In an electric cylinder a ball nut drives a hollow rod. The piston guides the nut in the barrel, stops it from turning and carries the switches' magnet. Push bypasses it; 69 kN of pull doesn't.

- Barrel bore 115 mm, with two opposite slots 20.2 mm wide for the keys, their floors 61.4 mm from the axis. A third slot lets air past the piston.
- Nut: body 63 mm, flange 92.6 x 14 mm at its rod end, eight 9 mm holes on 78 mm, in two opposite groups of four, 30 degrees apart, each centred on a key slot. A steel rod flange, 93 x 12 mm with M8 threads, lies on it. M8 x 70 screws of class 12.9 from the far side clamp all three.
- Two guide bands 8 x 1.5 mm and a magnet strip 8 x 5 mm go round it; switches sense the magnet through the barrel wall.
- Two sliding keys, 20 x 38 x 11 mm with M5 screws 20 mm apart, take up to 150 N m together.
- A grease nipple in the nut flange's rim, in line with one key slot, must be reachable from the side.
- 600 mm stroke, 0.5 m/s, 120 a year.

The magnet decides the material: steel round it would draw in the field, so the piston is 6061-T6. In pull each screw carries 69 / 8 = 8.6 kN, so it is tightened past that, to 13 kN with about 19 N m. Its head's face, 12.33 mm across, bears on 56 mm2 round the 9 mm hole, with 13,000 / 56 = 232 N/mm2; the aluminium yields at 276. The 29 kN that a 12.9 screw allows would make 520 and crush it.

It is turned from bar, 113.6 mm across and 90 mm long. That leaves 0.7 mm to the bore all round, and the two bands, 76.5 mm apart, do the guiding. A third groove, 103 mm at its root, holds the magnet. A recess 93.1 mm wide and 26 mm deep takes both flanges. It centres the rod's, and the 63 mm bore centres the nut by its body.

The eight screw heads are sunk 19 mm. That leaves 45 mm of piston and 14 mm of nut flange, so 70 mm screws reach 11 mm into the rod flange.

Flat pockets milled 50 mm from the axis hold the keys. At 150 N m each key carries about 1.3 kN, which the pocket's walls take. A 15 mm side port leads to the nipple.

The part in FreeCAD (millimetres):

```python
"""Piston."""

import math
import FreeCAD as App
import Part
from FreeCAD import Vector

PITCH = {4: 0.7, 5: 0.8, 6: 1, 8: 1.25, 10: 1.5, 12: 1.75, 16: 2}
CORE = {4: 3.3, 5: 4.2, 6: 5, 8: 6.8, 10: 8.5, 12: 10.2, 16: 14}
CLEAR = {4: 4.5, 5: 5.5, 6: 6.6, 8: 9, 10: 11, 12: 13.5}
CBORE = {4: 8, 5: 10, 6: 11, 8: 15, 10: 18}
LEAD_IN = 0.5
BARREL_BORE = 115
NUT_D = 63
NUT_FLANGE_D = 93
NUT_FLANGE = 14
NUT_BOLTS = 78
NUT_BOLT_ANGLES = (45, 75, 105, 135, 225, 255, 285, 315)
NUT_NIPPLE_ROOM = 15
ROD_FLANGE_THICK = 12
PISTON_D, PISTON_LENGTH, PISTON_RECESS_D, PISTON_MOUTH, PISTON_SINK = 113.6, 90, NUT_FLANGE_D + 0.1, 67, 19
PISTON_SEAT = PISTON_LENGTH - NUT_FLANGE - ROD_FLANGE_THICK
BAND_Z, BAND_WIDE, BAND_THICK, BAND_D = (3, 79.5), 8, 1.5, 114.6
MAGNET_Z = 13
MAGNET_WIDE = 8
MAGNET_ROOT = 103
GUIDE_KEY_Z, GUIDE_KEY_LENGTH, GUIDE_KEY_WIDE, GUIDE_KEY_CORNER, GUIDE_KEY_SEAT, GUIDE_KEY_THICK, GUIDE_KEY_SCREWS = 42.5, 38, 20, 3.5, 50, 11, 20
GUIDE_KEY_TAP = 12
PISTON_OUTSIDE = [(PISTON_D, 0, 1), (PISTON_D, PISTON_SINK), (PISTON_D, PISTON_LENGTH, 1)]
PISTON_GROOVES = [*((BAND_D - 2 * BAND_THICK, z, BAND_WIDE + 0.2) for z in BAND_Z), (MAGNET_ROOT, MAGNET_Z, MAGNET_WIDE + 0.2)]  # root, z, width
PISTON_BORE = [(PISTON_MOUTH, 0, LEAD_IN), (PISTON_MOUTH, PISTON_SINK), (NUT_D, PISTON_SINK), (NUT_D, PISTON_SEAT, 1), (PISTON_RECESS_D, PISTON_SEAT), (PISTON_RECESS_D, PISTON_LENGTH, LEAD_IN)]
ORIGIN, Z_AXIS = Vector(0, 0, 0), Vector(0, 0, 1)


def chamfered(corners):
    """The points of a closed turned outline on the XZ plane, with its chamfers."""
    points = [Vector(corner[0] / 2, 0, corner[1]) for corner in corners]
    out = []
    for k, corner in enumerate(corners):
        here, neighbours = points[k], (points[k - 1], points[(k + 1) % len(points)])
        out += [here + (other - here).normalize() * corner[2] for other in neighbours] if len(corner) > 2 else [here]
    return out


def revolved(outside, bore):
    """A turned ring. Outside and bore both run upward."""
    points = chamfered([*outside, *bore[::-1]])
    section = Part.Face(Part.makePolygon(points + points[:1]))
    return section.revolve(ORIGIN, Z_AXIS, 360)


def ring(bore, outside, width, z=0):
    return revolved([(outside, z), (outside, z + width)], [(bore, z), (bore, z + width)])


def tapped(size, deep, spot, inward):
    """A blind tapped hole from spot inward, drilled three pitches deeper."""
    drilled = deep + math.ceil(3 * PITCH[size])
    thread = Part.makeCylinder(size / 2, deep, spot, inward)
    drill = Part.makeCylinder(CORE[size] / 2, drilled, spot, inward)
    return thread.fuse(drill).removeSplitter()


def bolt_hole(diameter, z, height, angle):
    hole = Part.makeCylinder(diameter / 2, height, Vector(-NUT_BOLTS / 2, 0, z))
    return hole.rotated(ORIGIN, Z_AXIS, angle + 180)


def key_pocket(side):
    y = GUIDE_KEY_SEAT if side > 0 else -GUIDE_KEY_SEAT - GUIDE_KEY_THICK
    corner = Vector(-GUIDE_KEY_WIDE / 2, y, GUIDE_KEY_Z - GUIDE_KEY_LENGTH / 2)
    pocket = Part.makeBox(GUIDE_KEY_WIDE, GUIDE_KEY_THICK, GUIDE_KEY_LENGTH, corner)
    upright = [e for e in pocket.Edges if abs(e.BoundBox.YLength - GUIDE_KEY_THICK) < 0.01]
    return pocket.makeFillet(GUIDE_KEY_CORNER, upright)


# The mouth carries the counterbores, its seam lies in the first of them
mouth = revolved(PISTON_OUTSIDE[:2], PISTON_BORE[:2]).rotated(ORIGIN, Z_AXIS, NUT_BOLT_ANGLES[0])
for angle in NUT_BOLT_ANGLES:
    mouth = mouth.cut(bolt_hole(CBORE[8], -1, PISTON_SINK + 2, angle))

piston = revolved(PISTON_OUTSIDE[1:], PISTON_BORE[2:]).fuse(mouth)
for root, z, wide in PISTON_GROOVES:
    piston = piston.cut(ring(root, BARREL_BORE, wide, z))
for angle in NUT_BOLT_ANGLES:
    piston = piston.cut(bolt_hole(CLEAR[8], 0, PISTON_LENGTH, angle))

for side in (1, -1):
    piston = piston.cut(key_pocket(side))
    for dz in (-GUIDE_KEY_SCREWS / 2, GUIDE_KEY_SCREWS / 2):
        spot = Vector(0, side * GUIDE_KEY_SEAT, GUIDE_KEY_Z + dz)
        piston = piston.cut(tapped(5, GUIDE_KEY_TAP, spot, Vector(0, -side, 0)))

port = Vector(0, NUT_FLANGE_D / 2 - 1, PISTON_SEAT + NUT_FLANGE / 2)
piston = piston.cut(Part.makeCylinder(NUT_NIPPLE_ROOM / 2, PISTON_D / 2, port, Vector(0, 1, 0)))

result = piston.removeSplitter()
Part.show(result)
```
